Low in the robot's rounded nose, three ultrasonic sensors look out through a long window. They need something to sit in. Measure radii and angles from the nose's upright axis, with 0° straight ahead, and heights from the floor plate's top.

- The floor plate is 3 mm aluminium, and its front edge is an arc of radius 251.
- The sensors point outward at −41°, 0° and 41°, 16 mm high. Each has an 18 mm threaded barrel, a 23 mm head 2 mm deep, and a nut 24 mm across flats.
- The nose cover ahead has an inner radius of 253. Its window spans 54° to each side and reaches 39 mm high.

A sensor weighs 12 g, so tightening the nuts is the main load. The part can be seen through the window. Twelve robots are built a year.

Three sensors on one arc, over a floor with the same centre, suggest a single curved strip standing on the floor. It is laser cut from 2 mm 5052 aluminium and rolled, then welded to the floor, which is of a like metal.

Its outer radius is 248, so 3 mm of floor shows in front for the weld. The sensor heads then end at 250, 3 mm behind the cover.

The strip is 32 mm high, which leaves 6.75 mm of metal above and below each 18.5 mm hole. It runs 49° to each side, 8° past the outer sensors.

Holes no wider than the sensors' 18 mm barrels would be narrowed to 17.8 mm by a coat 0.1 mm thick, and the sensors wouldn't go in. At 18.5 mm they are still 18.3 mm wide once coated, and the 23 mm heads cover them.

A flat nut on the curved inner face stands off by 13.9² / (2 × 246) = 0.4 mm at its middle, which a plastic nut tolerates. The cut edges are broken by 0.3 mm for hands and for the coat.

CAD program (OpenSCAD, mm):

```openscad
/* Sonar band. The origin lies on the ground amid the robot's wheels, x forward and z up: the nose's axis stands at x = 165, and the floor plate's top lies at z = 123. */

$fn = 96;

SHEET = 2;
PLATE = 3;
EDGE_BREAK = 0.3;
FLOOR_Z = 120;
FLOOR_TOP = FLOOR_Z + PLATE;
NOSE_X = 165;
SONAR_BAND_R = 248;
SONAR_BAND_TOP = 155;
SONAR_BAND_ANGLE = 49;
SONAR_ANGLES = [-41, 0, 41];
SONAR_Z = 139;
SONAR_D = 18;
eps = 0.1;

// Places its children on an arc about the nose's axis, with z looking outward.
module on_nose(radius, angle, z)
    translate([NOSE_X, 0, z])
        rotate([0, 0, angle])
            translate([radius, 0, 0])
                rotate([0, 90, 0])
                    children();

// A hole under the seat at z = 0.
module hole(d, depth = 8)
    translate([0, 0, -depth])
        cylinder(d = d, h = depth + 1);

// The strip's cross-section, with its long edges chamfered.
module section(radius, t, z0, z1, edge)
    polygon([
        [radius - t + edge, z0], [radius - edge, z0],
        [radius, z0 + edge], [radius, z1 - edge],
        [radius - edge, z1], [radius - t + edge, z1],
        [radius - t, z1 - edge], [radius - t, z0 + edge]
    ]);

// Cuts the outer and inner upright edges of an end that faces +y.
module end_chamfers(radius, t, edge) {
    polygon([
        [radius - edge - eps, eps],
        [radius + eps, -edge - eps],
        [radius + eps, eps]
    ]);
    polygon([
        [radius - t + edge + eps, eps],
        [radius - t - eps, eps],
        [radius - t - eps, -edge - eps]
    ]);
}

// A strip rolled about the nose's axis, angle to each side.
module band(radius, t, z0, z1, angle, edge)
    translate([NOSE_X, 0, 0])
        difference() {
            rotate([0, 0, -angle])
                rotate_extrude(angle = 2 * angle, $fn = 720)
                    section(radius, t, z0, z1, edge);
            for (side = [0, 1])
                mirror([0, side, 0])
                    rotate([0, 0, angle])
                        translate([0, 0, z0 - 1])
                            linear_extrude(z1 - z0 + 2)
                                end_chamfers(radius, t, edge);
        }

difference() {
    band(SONAR_BAND_R, SHEET, FLOOR_TOP, SONAR_BAND_TOP, SONAR_BAND_ANGLE, EDGE_BREAK);
    for (angle = SONAR_ANGLES)
        on_nose(SONAR_BAND_R, angle, SONAR_Z)
            hole(SONAR_D + 0.5);  // the coat narrows them by 0.2
}
```
